We need the moving blade of a 600 A air-break switch. Two identical blades work as a pair, share the current and swing 50° to open.

Heights are from the pivot, along the blade's centre line:

- **0:** 12 mm pivot bolt, through a hinge tongue 10 mm thick
- **140:** 10 mm pin of the insulating pushrod
- **172 and 196:** M8 screws into the arcing horn between the blades
- **220:** M8 bolt with a 150 N spring, which squeezes the pair
- **236 to 276:** fixed jaw tongue, 10 mm thick, whose nose reaches just to the centre line

The arcing probe, at 330, is held for its first 35 mm of travel, and the blades must leave the jaw before that. A nozzle limits the blade to 310 mm above the pivot.

It is live at 14.4 kV with a 95 kV impulse rating, and must survive a 14 kA fault. Plan on 3600 a year.

A flat copper bar carries the current and holds all five joints without a bend, so the blade is laser cut from 6 mm sheet. It is 40 mm wide and ends at 276 mm, level with the top of the jaw tongue.

The width is tied to the arc. With 20 mm of blade on the jaw, the pair is clear when the probe has moved 330 x 20 / 236 = 28 mm. A 60 mm blade would need 42 mm, more than the 35 allowed.

Each blade takes 300 A. Beside the pushrod's hole 29.8 x 6 mm remains, which gives 1.7 A/mm². The spring's 150 N at 220 mm becomes 150 x 220 / 256 = 129 N at the jaw. In a fault both currents run the same way, which draws the blades together onto the tongues.

The screw holes are 8.5 mm, so a blade can float on its bolts and settle on the tongue. Ends are rounded to 12 mm and edges are tumbled, because sharp corners raise the electric field. Silver plating protects the contact faces.

The model, in OpenSCAD:

```openscad
// Blade.

$fn = 96;

LARGE_PIN = 10;
PIN_PLAY = 0.2;
LARGE_EYE = LARGE_PIN + PIN_PLAY;
BLADE_W = 40;
BLADE_T = 6;
BLADE_L = 276;
BLADE_HOLE = 8.5;
BLADE_PIVOT = 12;
BLADE_PIN = 140;
HORN_BOLTS = [172, 196];
PRESS_BOLT = 220;

corner = 12;

module hole(diameter, z) {
    translate([0, z]) circle(d = diameter);
}

// Drawn in (y, z) and extruded along x.
rotate([90, 0, 90])
    linear_extrude(BLADE_T, center = true)
        difference() {
            offset(r = corner) offset(delta = -corner)
                translate([-BLADE_W / 2, -BLADE_W / 2])
                    square([BLADE_W, BLADE_L + BLADE_W / 2]);
            hole(BLADE_PIVOT + PIN_PLAY, 0);
            hole(LARGE_EYE, BLADE_PIN);
            for (z = [each HORN_BOLTS, PRESS_BOLT])
                hole(BLADE_HOLE, z);
        }
```
